Control surface for the right wing of a tailless drone, which it steers in pitch and roll.

- The wing's bay runs from 339 to 515 mm from the aircraft's centre line. The hinge is swept back 13.8 degrees.
- The wing's 11% aerofoil continues over it: 47 mm from hinge to trailing edge at the inner end, 35 mm at the outer.
- It turns 25 degrees each way on a 2 mm carbon rod, which lies loose in 2.05 mm bores in the wing, between thrust faces 0.8 mm inside the bay's ends.
- A 1.6 mm wire drives it at 372 mm from the centre line, 17 mm below the hinge. The servo can stall at 0.18 N m, or up to 12 N in the wire at full travel.
- Free play upsets the flight control, so keep it small.
- Keep it light; 40 a year.

A hollow PA12 print gives the tapered aerofoil, its bearings and the horn in one piece, with no joint to work loose. The skin is 0.85 mm, and the nose is rounded about the hinge so that the gap stays even through the travel.

Play decides the details. The rod runs in 2.05 mm reamed bores, but only for 5 mm at each end; between them it passes the ribs in 2.3 mm holes, so a slightly bent print doesn't bind. Small collars at the ends leave 0.4 mm to each thrust face.

The horn is 2 mm thick, with a drilled 1.65 mm eye 17 mm below the hinge. A 6 mm rib inside spreads its 12 N into both skins. I print the elevon on end, and the powder leaves through slots in the ribs.

The model, in FreeCAD:

```python
"""Right elevon."""

import math
import FreeCAD as App
import Part
from FreeCAD import Vector

SIDES = (1, -1)
UP = Vector(0, 0, 1)
FAR = 600  # beyond the aircraft
ROOT = (142, -62.5, 179, 0.11, 0)
TIP = (521, 108, 246, 0.11, 0)
ROOT_X = ROOT[0]
TIP_X = TIP[0]
CAMBER, REFLEX = 0.185, 0.78  # the mean line crosses the chord at 78%, which trims the tailless wing
TRAILING_EDGE = 1.0
WING_SKIN = 0.85
RIB = 0.9
END_RIB = 2
PLAY = 0.3
LEAD_IN = 0.5
ELEVON_X = (339, 515)
ELEVON_END_GAP = 2
HINGE_CHORD, HINGE_Z, HINGE_ROD = 0.75, 0.2, (2, 195)
HINGE_BORE = 2.05
HINGE_LAND = 6
COLLAR_D = 4.2
COLLAR_L = 0.8
END_FLOAT = 0.4
HORN_X, HORN_ARM, HORN_T = 372, 17, 2  # 0.05 of play in each of two bores and two eyes lets the elevon rock by 0.7 degrees
ROD_HOLE = 1.65


def skin_point(station, turn):
    """A point of a station's airfoil: turn runs from -1 (trailing edge, below) through 0 (nose) to 1."""
    x, nose, tail, thickness, rise = station
    chord, u = tail - nose, turn ** 2
    half = 5 * thickness * chord * (0.2969 * u ** 0.5 - 0.126 * u - 0.3516 * u ** 2 + 0.2843 * u ** 3 - 0.1036 * u ** 4)  # NACA four-digit
    mean = CAMBER * chord * u * (1 - u) * (1 - u / REFLEX) + rise * (1 - u)
    return Vector(x, nose + u * chord, mean + math.copysign(half + TRAILING_EDGE / 2 * u, turn))


def turn_at(share):
    return math.sqrt(share)


def wing_station(x):
    f = (x - ROOT_X) / (TIP_X - ROOT_X)
    return tuple(a + f * (b - a) for a, b in zip(ROOT, TIP))


def surface_z(station, y, side):
    """Height of the upper (1) or lower (-1) surface."""
    return skin_point(station, side * turn_at((y - station[1]) / (station[2] - station[1]))).z


def mean_z(station, y):
    return (surface_z(station, y, 1) + surface_z(station, y, -1)) / 2


def mean_point(station, share):
    return (skin_point(station, turn_at(share)) + skin_point(station, -turn_at(share))) * 0.5


def rod(start, way, d, length):
    return Part.makeCylinder(d / 2, length, start, way)


def bore(mouth, way, d, length, lead_in=LEAD_IN):
    """A hole with a lead-in chamfer at its mouth."""
    return rod(mouth, way, d, length).fuse(Part.makeCone(d / 2 + lead_in, d / 2, lead_in, mouth, way))


def hinge_point(x):
    return Vector(x, mean_point(wing_station(x), HINGE_CHORD).y, HINGE_Z)


HINGE_WAY = (hinge_point(TIP_X) - hinge_point(ROOT_X)).normalize()
HORN_AFT = UP.cross(HINGE_WAY)
HINGE_MOUTHS = [hinge_point(x) + HINGE_WAY * (way * COLLAR_L) for x, way in zip(ELEVON_X, SIDES)]  # the wing's two thrust faces, just inside the bay's ends


def nose_radius(x):
    station = wing_station(x)
    return skin_point(station, turn_at(HINGE_CHORD)).z - mean_point(station, HINGE_CHORD).z


def rib(x0, x1, holes):
    plate = Part.makeBox(x1 - x0, FAR, FAR, Vector(x0, -FAR / 2, -FAR / 2))
    for y, length, height in holes:
        z = mean_z(wing_station(x0), y)
        r = height / 2
        s = length / 2 - r
        a, b = Vector(x0, y - s, z - r), Vector(x0, y + s, z - r)
        c, d = Vector(x0, y + s, z + r), Vector(x0, y - s, z + r)
        slot = Part.Wire([
            Part.LineSegment(a, b).toShape(),
            Part.Arc(b, Vector(x0, y + s + r, z), c).toShape(),
            Part.LineSegment(c, d).toShape(),
            Part.Arc(d, Vector(x0, y - s - r, z), a).toShape(),
        ])
        plate = plate.cut(Part.Face(slot).extrude(Vector(x1 - x0, 0, 0)))
    return plate


def spline(points):
    curve = Part.BSplineCurve()
    curve.interpolate(points)
    return curve.toShape()


def elevon_section(x, wall=0, last=1):
    station = wing_station(x)
    shares = [HINGE_CHORD + (last - HINGE_CHORD) * k / 4 for k in range(5)]
    upper, lower = ([skin_point(station, side * turn_at(u)) - Vector(0, 0, side * wall) for u in shares] for side in (1, -1))
    nose = hinge_point(x) - Vector(0, nose_radius(x) - wall, 0)
    return Part.Wire([Part.Arc(lower[0], nose, upper[0]).toShape(), spline(upper),
                      Part.LineSegment(upper[-1], lower[-1]).toShape(), spline(lower[::-1])])


def make_horn():
    origin = hinge_point(HORN_X) - HINGE_WAY * (HORN_T / 2)

    def at(aft, up):
        return origin + HORN_AFT * aft + UP * up

    corners = [at(1.2, -4.4), at(-2.4, -HORN_ARM + 1), at(1.8, -HORN_ARM - 1.8), at(17, -3.4)]
    arm = Part.Face(Part.makePolygon(corners + corners[:1])).extrude(HINGE_WAY * HORN_T)
    eye = at(0, -HORN_ARM)
    horn = arm.fuse(rod(eye, HINGE_WAY, 2 * 2.8, HORN_T)).removeSplitter()
    return horn.cut(rod(eye, HINGE_WAY, ROD_HOLE, HORN_T))


def make_left_elevon():
    x0, x1 = ELEVON_X[0] + ELEVON_END_GAP, ELEVON_X[1] - ELEVON_END_GAP
    room = Part.makeLoft([elevon_section(x, WING_SKIN, 0.955) for x in (x0, x1)], True, True)
    for x, thick in ((x0, 2 * END_RIB), (HORN_X, 3 * HORN_T), ((HORN_X + x1) / 2, RIB), (x1, 2 * END_RIB)):
        room = room.cut(rib(x - thick / 2, x + thick / 2, [(hinge_point(x).y + 9.5, 9, 4)]))
    elevon = Part.makeLoft([elevon_section(x) for x in (x0, x1)], True, True)
    elevon = elevon.cut(room)
    for x, way in zip(ELEVON_X, SIDES):  # bearing collars
        elevon = elevon.fuse(rod(hinge_point(x) + HINGE_WAY * (way * (COLLAR_L + END_FLOAT)), HINGE_WAY * way, COLLAR_D, 5))
    elevon = elevon.fuse(make_horn()).removeSplitter()
    # the rod bears at both ends, and passes the ribs between them freely
    inner, outer = HINGE_MOUTHS
    elevon = elevon.cut(bore(outer - HINGE_WAY * END_FLOAT, HINGE_WAY * -1, HINGE_BORE, FAR, 0.3))
    elevon = elevon.cut(rod(inner + HINGE_WAY * HINGE_LAND, HINGE_WAY, HINGE_ROD[0] + PLAY, (outer - inner).Length - 2 * HINGE_LAND))
    elevon = elevon.cut(bore(inner + HINGE_WAY * (END_FLOAT + 5), HINGE_WAY * -1, HINGE_BORE, 1, 0.3))
    return elevon.removeSplitter()


left = make_left_elevon()

result = left.mirror(Vector(0, 0, 0), Vector(1, 0, 0))
Part.show(result)
```
